A worn load frame is steadied by shoulder straps. The right strap needs a pad between its webbing and the wearer's shoulder and chest.

- Webbing: 25 mm wide. It comes forward over the shoulder, turns down the chest and goes back under the arm. In side view its bends have radii of 55, 155 and 65 mm.
- From the upper anchor to the chest the webbing moves inward from 95 to 62 mm from the body's middle; below, it moves out again to 74 mm.
- A 2 mm facing cloth, cut to the pad's outline, lies between webbing and pad.
- Pull: up to 200 N.
- The pad must leave the strap adjuster below it free.
- 40 a year.

Comfort here is a matter of width. The same pull over 64 mm presses about two and a half times less than over 25 mm of bare webbing. The pad is therefore 64 mm wide down the chest. It narrows to 48 mm at the top and 52 mm under the arm.

It is cut from flat foam sheet, 8 mm thick, and bonded to the facing while that is bent to shape. At the tightest bend the foam's outer face has a radius of 52 mm and its inner face 44, so the inside is squeezed by 8 / 52 = 15%. Soft foam takes that without a moulded curve.

The pad is about 320 mm long, follows the strap's sideways sweep and ends 4 mm below the adjuster's upper end. The adjuster sits on the webbing's outer side and the pad on its inner side, so the adjuster stays free. Because of that sweep, the other shoulder needs the opposite hand.

CAD program (CadQuery, mm):

```python
"""Right shoulder pad. x points backward, y down and z to the wearer's right; z = 0 is the body's middle, and x = y = 0 the hip axis."""

import math
import cadquery as cq

STRAP_T = 2
RAIL_X = (159, 173)
BACK_T = 1.2
PAD_T = 20
SHOULDER_T = 8
BACK_X = RAIL_X[0] - BACK_T
SHOULDER = [(149, 544), (149, 514, 8), (98, 478, 55), (70, 373, 155), (70, 243, 65), (BACK_X - PAD_T - 1, 162, 8),
            (BACK_X - PAD_T - 1, 142, 4), (BACK_X - 1, 142, 3), (BACK_X - 1, 120)]
Z = cq.Vector(0, 0, 1)


def band(path, thickness, edges):
    """Sheet or webbing bent along a path (x, y, radius of its middle). edges: (low, high) along z at each point of the path."""
    points = [cq.Vector(*p[:2]) for p in path]
    ways = [(b - a).normalized() for a, b in zip(points, points[1:])]
    start, parts = points[0], []
    for k, way in enumerate(ways, 1):
        end, left, (low, high) = points[k], Z.cross(way), edges[k]
        following = points[k]
        if k < len(ways):
            r, turn = path[k][2], way.getAngle(ways[k])
            side = 1 if way.cross(ways[k]).z > 0 else -1
            reach = r * math.tan(turn / 2)
            end, following = points[k] - way * reach, points[k] + ways[k] * reach
            bend = (
                cq.Workplane(cq.Plane(end, left, way))
                .moveTo(0, (low + high) / 2)
                .rect(thickness, high - low)
                .revolve(math.degrees(turn), (side * r, 0), (side * r, side))
            )
            parts.append(bend.val())
        length = (end - start).Length
        flat = (
            cq.Workplane(cq.Plane(start, way, -left))
            .polyline([(0, edges[k - 1][0]), (length, low), (length, high), (0, edges[k - 1][1])])
            .close()
            .extrude(thickness / 2, both=True)
        )
        parts.append(flat.val())
        start = following
    return cq.Workplane(obj=parts[0].fuse(*parts[1:]).clean())


def beside(path, gap):
    """The path that runs gap to the left of this one."""
    points = [cq.Vector(*p[:2]) for p in path]
    lefts = [Z.cross((b - a).normalized()) for a, b in zip(points, points[1:])]
    out = []
    for p, given, a, b in zip(points, path, lefts[:1] + lefts, lefts + lefts[-1:]):
        q = p + (a + b) * (gap / (1 + a.dot(b)))
        out.append((q.x, q.y, given[2] - gap * (1 if a.cross(b).z > 0 else -1)) if len(given) > 2 else (q.x, q.y))
    return out


def between(a, b, distance):
    p = cq.Vector(*a[:2]) + (cq.Vector(*b[:2]) - cq.Vector(*a[:2])).normalized() * distance
    return p.x, p.y


def shoulder_layer(gap, thickness):
    _, top, *bends, low = beside(SHOULDER, gap + thickness / 2)[:6]
    edges = [(y - half, y + half) for y, half in zip((95, 92, 62, 62, 74), (24, 28, 32, 32, 26))]
    return band([between(top, bends[0], 24), *bends, between(bends[-1], low, 56)], thickness, edges)


def make_left_shoulder_pad():
    return shoulder_layer(1.5 * STRAP_T, SHOULDER_T)


piece = make_left_shoulder_pad()

result = piece.mirror("XZ")
```
